A drone's rotor arm folds down 90° for transport, and this is the hub-side half of its joint; we need 600 a year. Measure from the joint face and the arm's axis. A 40 mm carbon tube ends 25 mm behind the face. The other half has a tongue 12 mm wide, radius 7 mm, on a 6 × 28 mm hard pin 8 mm back and 14 mm below the axis; folded, its face stops against this part's underside, 22 mm below the axis. A latch lever with a 6.3 mm fork turns on a 4 mm pin 5 mm back and 30.5 mm up, rests on top at 22 mm, and pulls forward with up to 820 N. Its leaf catch has 4 mm rivets 37 and 46 mm back on top. Leads need an 18 mm square window centred 5 mm above the axis. Thrust bends the joint upward with 100 N m, outdoors.

Thrust closes the faces above the pin, so the pin holds the lower side: with contact 33 mm above it, 100 N m gives 3 kN. I leave a web 19 mm thick behind the face. Each cheek then supports 7.9 mm of pin, and bearing pressure is 32 MPa, easy for 6061-T6.

The part is mostly round, so it is turned from flat bar in a four-jaw chuck, which leaves stock for the latch lug. Slot, window and lug are then milled, and the pivot is reamed in a jig. Black anodising suits outdoor use.

The tongue's slot is 12.2 mm wide and 15.3 mm deep. The heel is rounded to 7.7 mm about the pin, so the other half's face, 8 mm from it, swings past. The lug is 6 mm thick for the lever's fork.

The tube is bonded 51 mm deep in a 40.1 mm bore. Rivets and a cross bolt back up the glue.

CAD program (FreeCAD, mm):

```python
"""Fold inner."""

import math

import FreeCAD as App
import Part
from FreeCAD import Vector

UP = Vector(0, 0, 1)
DOWN = Vector(0, 0, -1)
AFT = Vector(0, 1, 0)
FORE = Vector(0, -1, 0)
BOND = 0.1  # a bonded or clamped socket is this much over its tube
LEAD = 0.5  # lead-in chamfer
RIVET_HOLE = 4.1
PIN_PRESS = 0.03
ROOT_BORE = 34
TUBE_D = 40
SLEEVE_D = 44
STUB_FROM = -20
STUB_L = 180
FOLD_X = 185
INNER_L = 76
INNER_END = FOLD_X - STUB_FROM - STUB_L
LEAF_X, LEAF_HOLES = 148, [(0, 0), (-9, 0)]  # two rivets keep the latch's leaf square
INNER_RIVETS = [*[(LEAF_X + x, UP) for x, _ in LEAF_HOLES], (133, AFT), (133, FORE)]
INNER_BOLT = 118
PIVOT_X = -8
PIVOT_Z = -14
PIVOT_D = 6
TONGUE_R, TONGUE_W, TONGUE_PLAY = 7, 12, 0.2
SLOT_W = TONGUE_W + TONGUE_PLAY
WINDOW, WINDOW_Z, WINDOW_R = 18, 5, 4.2
LEVER_PIN = (-5, 30.5)
LATCH_PIN_D = 4
LUG_L = 9
LUG_W = 6
LUG_TOP = 34.5


def round_tube(x, way, d=SLEEVE_D):
    """A place on a tube that lies along X."""
    return Vector(x, 0, 0) + way * (d / 2), way


def drill(part, places, d, depth):
    """Drills into the faces at places (point, way out of the material)."""
    clear = 1  # starts outside the material
    return part.cut([Part.makeCylinder(d / 2, depth + clear, point + way * clear, way * -1)
                     for point, way in places])


def spin(profile):
    """Revolves a half section of (radius, place along the axis) about X."""
    points = [Vector(a, r, 0) for r, a in profile]
    face = Part.Face(Part.makePolygon(points + points[:1]))
    return face.revolve(Vector(0, 0, 0), Vector(1, 0, 0), 360)


def lug(d, width, top, length, blend=3.2):
    """A lug that rises along +Z from a disc, with blends at its foot."""
    y = width / 2 + blend
    z = math.sqrt((d / 2 + blend) ** 2 - y ** 2)
    centre = Vector(0, y, z)
    to_disc = centre * (-1 / centre.Length)
    to_mid = Vector(0, -1, 0) + to_disc
    to_mid.normalize()
    side = Vector(0, width / 2, z)
    mid = centre + to_mid * blend
    foot = centre + to_disc * blend
    root = Vector(0, foot.y, d / 4)  # inside the disc

    def other(p):
        return Vector(p.x, -p.y, p.z)

    corner = Vector(0, width / 2, top)
    wire = Part.Wire([
        Part.makeLine(other(root), root),
        Part.makeLine(root, foot),
        Part.Arc(foot, mid, side).toShape(),
        Part.makeLine(side, corner),
        Part.makeLine(corner, other(corner)),
        Part.makeLine(other(corner), other(side)),
        Part.Arc(other(side), other(mid), other(foot)).toShape(),
        Part.makeLine(other(foot), other(root)),
    ])
    return Part.Face(wire).extrude(Vector(-length, 0, 0))


SOCKET_R, SLEEVE_R = (TUBE_D + BOND) / 2, SLEEVE_D / 2


def rivet_holes(rivets, origin=0, d=SLEEVE_D):
    return [round_tube(x - origin, way, d) for x, way in rivets]


INNER_HOLES = rivet_holes(INNER_RIVETS + [(INNER_BOLT, UP), (INNER_BOLT, DOWN)], FOLD_X)
INNER_WEB = 19
INNER_SECTION = [(0, 0), (0, -INNER_WEB), (ROOT_BORE / 2, -INNER_WEB), (ROOT_BORE / 2, -INNER_END), (SOCKET_R, -INNER_END), (SOCKET_R, LEAD - INNER_L),
                 (SOCKET_R + LEAD, -INNER_L), (SLEEVE_R - LEAD, -INNER_L), (SLEEVE_R, LEAD - INNER_L), (SLEEVE_R, 0)]
SLOT_END = PIVOT_X - TONGUE_R - 0.3


def wire_window():
    window = Part.makeBox(INNER_WEB, WINDOW, WINDOW, Vector(-INNER_WEB, -WINDOW / 2, WINDOW_Z - WINDOW / 2))
    return window.makeFillet(WINDOW_R, [e for e in window.Edges if e.BoundBox.XLength > INNER_WEB / 2])


def heel_relief():
    """Rounds the inner sleeve's heel, so that the outer sleeve swings round it."""
    def at(x, z):
        return Vector(PIVOT_X + x, -SLEEVE_R, PIVOT_Z + z)

    def on_heel(angle):
        r = -PIVOT_X - 0.3
        return at(r * math.cos(math.radians(angle)), r * math.sin(math.radians(angle)))

    heel = Part.Arc(on_heel(-10), on_heel(-45), on_heel(-80)).toShape()
    rest = Part.makePolygon([on_heel(-80), at(-2, PIVOT_X - 0.3), at(-2, -12), at(12, -12), at(12, 2),
                             at(-PIVOT_X + 0.05, 2), on_heel(-10)])
    return Part.Face(Part.Wire([heel] + rest.Edges)).extrude(Vector(0, 2 * SLEEVE_R, 0))


fold = spin(INNER_SECTION)
fold = fold.fuse(lug(SLEEVE_D, LUG_W, LUG_TOP, LUG_L)).removeSplitter()
fold = fold.cut(wire_window())
fold = fold.cut(Part.makeBox(-SLOT_END, SLOT_W, SLEEVE_D, Vector(SLOT_END, -SLOT_W / 2, -SLEEVE_D)))
fold = fold.cut(heel_relief())
fold = drill(fold, [(Vector(PIVOT_X, SLEEVE_R, PIVOT_Z), AFT)], PIVOT_D - PIN_PRESS, SLEEVE_D)
fold = drill(fold, [(Vector(LEVER_PIN[0], LUG_W / 2, LEVER_PIN[1]), AFT)], LATCH_PIN_D - PIN_PRESS, LUG_W)
fold = drill(fold, INNER_HOLES, RIVET_HOLE, 4)

result = fold
Part.show(result)
```
